Background: a module's ejector lever turns on one post and, when open, strikes a second, identical one.

Requirements:
- The lever is 2 mm thick with a 6.2 mm hole, and must turn freely for life.
- On the pivot, a wave washer (6.2 x 9 mm, 0.2 mm thick) lies on the lever. It gives its 30 N of holding force when 0.4 mm high.
- The post stands on a 1.2 mm steel sheet, in a 4.5 mm hole countersunk at 90 degrees to 5.8 mm from below.
- Nothing may project under the sheet, because contact fingers wipe there.
- A circuit board lies 3.8 mm above the sheet.
- Side load up to 680 N, at the lever's mid-thickness: as the lever closes, 100 N at the handle's tip, 52 mm from the pivot, puts 580 N on the claw, whose arm falls to 9 mm, and the pivot carries both.
- 80,000 a year.

A screw would need a nut under the sheet, where nothing may project. I use a shoulder rivet whose tail is spun into the countersink and ends flush.

The shoulder is 6 mm in diameter, 0.2 mm less than the lever's hole. Its length of 2.4 mm is the lever's 2 mm plus the washer's 0.4 mm, so the rivet sets the friction and the setting force doesn't clamp the lever. The head, 9 mm wide and 0.8 mm thick, covers the washer. It ends 3.2 mm above the sheet, 0.6 mm below the board.

The 4.4 mm neck is the weakest section. With 680 N acting 1 mm above the sheet, bending is 680 / (π x 4.4³ / 32) = 81 MPa, so soft steel will do, and the tail needs it. The rivet is cold headed from C10C, tumbled and zinc plated. It is made with a plain tail, 4.4 mm in diameter and 1.45 mm long, which has the volume of the spun one; the program shows it as set.

The part in FreeCAD (millimetres):

```python
"""Rivet. Shoulder rivet, its tail spun flush into a countersink.

Drawn as set and upside down: z = 0 is the sheet's upper face, the head lies toward -z and the tail toward +z.
"""

import FreeCAD as App
import Part
from FreeCAD import Vector

SHEET = 1.2
LEVER_T = 2
WAVE_GAP = 0.4
SHOULDER_D = 6
SHOULDER_L = LEVER_T + WAVE_GAP
RIVET_D = 4.4
RIVET_HEAD = (9, 0.8)
RIVET_SINK = 5.8

head = Part.makeCylinder(RIVET_HEAD[0] / 2, RIVET_HEAD[1], Vector(0, 0, -SHOULDER_L - RIVET_HEAD[1]))
bottom = min(head.Faces, key=lambda f: f.CenterOfMass.z)
head = head.makeFillet(0.4, bottom.Edges)

shoulder = Part.makeCylinder(SHOULDER_D / 2, SHOULDER_L, Vector(0, 0, -SHOULDER_L))

sink_depth = (RIVET_SINK - RIVET_D) / 2
shank = Part.makeCylinder(RIVET_D / 2, SHEET - sink_depth)
tail = Part.makeCone(RIVET_D / 2, RIVET_SINK / 2, sink_depth, Vector(0, 0, SHEET - sink_depth))

rivet = head.multiFuse([shoulder, shank, tail]).removeSplitter()

result = rivet
Part.show(result)
```
